People brush past the taping machine's cabinet, so its four upright corners need closing without a sharp edge. Take as datum the line where the outer faces of two neighbouring panels would meet. The front or rear panel ends 55.5 mm from it, the side panel 68.5 mm; both are 1.5 mm thick, and I want a gap of 0.5 mm to each. Horizontal frame tubes lie directly behind the panels at top and bottom and end 50 mm from the datum. A 40 mm square post with 4 mm corners stands behind, its outer faces 10 mm inside both panels' outer faces. The cabinet is 784 mm high from the frame's underside to the deck. The frame is steel, welded and then powder-coated. It works indoors and takes nothing worse than a knock. At four a machine, that makes 240 a year.

A single rolled sheet closes the corner. It is 1.5 mm DC01, as thick as the panels, so it lies on the same tubes and ends flush with them.

The legs are 55 and 68 mm, which leaves the 0.5 mm gaps. The long leg overlaps the side tubes by 18 mm and is welded there; the short one covers its tubes by only 5 mm.

The outside radius is 30 mm. Inside, that is 28.5 mm, and the post's corner reaches 16 x √2 + 4 = 26.6 mm from the same centre, so 1.9 mm stays free. A radius of 35 mm would already touch the post.

The piece has no holes and is the same from either end. Turned over, it swaps its long and short sides, so one blank and one setting of the rolls serve all four corners. It is powder-coated together with the frame.

CAD program (OpenSCAD, mm):

```openscad
// Corner cover.

$fn = 96;

CAB_X = 525;        // half width
CAB_Y = 370;        // half depth
CAB_Z = [96, 880];  // bottom and top
SHEET = 1.5;
CORNER_R = 30;
FACE_X = 470;
SIDE_Y = 302;

// Points of a quarter arc around the bend's centre, between two angles.
function bend(r, from, to) =
    let (steps = $fn / 4)
    [for (k = [0 : steps])
        let (a = from + (to - from) * k / steps)
        [CORNER_R + r * cos(a), CORNER_R + r * sin(a)]];

// Bent sheet: two legs from the corner at the origin, the metal on their inner side.
module folded(width, depth, t, r) {
    polygon(concat(
        [[0, depth]],
        bend(r + t, 180, 270),
        [[width, 0], [width, t]],
        bend(r, 270, 180),
        [[t, depth]]
    ));
}

module corner_cover() {
    linear_extrude(height = CAB_Z[1] - CAB_Z[0], center = true)
        folded(CAB_X - FACE_X, CAB_Y - SIDE_Y, SHEET, CORNER_R - SHEET);
}

corner_cover();
```
